Each joint of a robot has a small gauge that finds its zero. A dial gauge pushes this pin against the moving link, and where the pin sinks deepest the axis is at zero. In normal running it must stay clear of the link.

Datum: the gauge body's seat, z away from the link.
- Body: guide bore 3.1 mm from z −10.5 to 1, then a 7.5 mm chamber, open at z 17.
- Link surface at z −17, with a 90° notch 4 mm wide at its mouth.
- Spring: 7 mm outside, 6 mm inside, standing on z 1, 14 mm long when fitted.
- At least 3 mm of clearance at rest.
- The force is a few newtons, the surroundings oily and damp, and the pin goes unused for months.
- 9,000 a year.

A pin that rests for months in damp air must not rust into its bore, so it is stainless 303, which also turns cleanly. It needs no coating.

The shank is 3 mm, with 0.1 mm of play in the guide. Its tip is a 90° cone that matches the notch and is flattened to 0.6 mm so that it does not chip. At rest it stands at z −13.5, 3.5 mm off the link. It seats 1.7 mm deep in the notch, so it travels 5.2 mm.

The head, 7.3 mm across, sits on the spring at z 15 and ends level with the body at z 17, where the dial gauge can reach it. Below the head a 5.5 mm stem guides the spring from inside. Its shoulder meets the chamber's floor after 8 mm, before the spring is crushed.

A groove of 2.3 mm just outside the guide takes a snap-on clip, which holds the pin against the spring.

The model, in FreeCAD:

```python
"""Feeler."""

import FreeCAD as App
import Part
from FreeCAD import Vector

GAUGE_REACH = 17
FEELER_GAP = 3.5
FEELER_STROKE = 8
GAUGE_END, GAUGE_FLOOR, GAUGE_TOP = -10.5, 1, 17
FEELER_SPRING = {"wire": 0.5, "outer": 7, "active_coils": 6, "free_length": 19, "fitted_length": 14}
FEELER_TIP = FEELER_GAP - GAUGE_REACH
FEELER_HEAD = GAUGE_FLOOR + FEELER_SPRING["fitted_length"]
FEELER_SHOULDER = GAUGE_FLOOR + FEELER_STROKE
FEELER = [
    (0.6, FEELER_TIP),
    (3, FEELER_TIP + 1.2),
    (3, FEELER_SHOULDER),
    (5.5, FEELER_SHOULDER),
    (5.5, FEELER_HEAD),
    (7.3, FEELER_HEAD),
    (7.3, GAUGE_TOP),
]
FEELER_CLIP = (2.3, 6, 0.6)  # DIN 6799
FEELER_GROOVE = (3, FEELER_CLIP[0], GAUGE_END - FEELER_CLIP[2], 0.8)  # from and to which diameter, start, width


def spun(outside):
    """The solid of a turned profile about z."""
    points = outside + [(0, outside[-1][1]), (0, outside[0][1]), outside[0]]
    wire = Part.makePolygon([Vector(d / 2, 0, z) for d, z in points])
    return Part.Face(wire).revolve(Vector(0, 0, 0), Vector(0, 0, 1), 360)


def ring(bore, d, z0, z1):
    base = Vector(0, 0, z0)
    return Part.makeCylinder(d / 2, z1 - z0, base).cut(Part.makeCylinder(bore / 2, z1 - z0, base))


d, floor, start, width = FEELER_GROOVE
result = spun(FEELER).cut(ring(floor, d + 1, start, start + width))

Part.show(result)
```
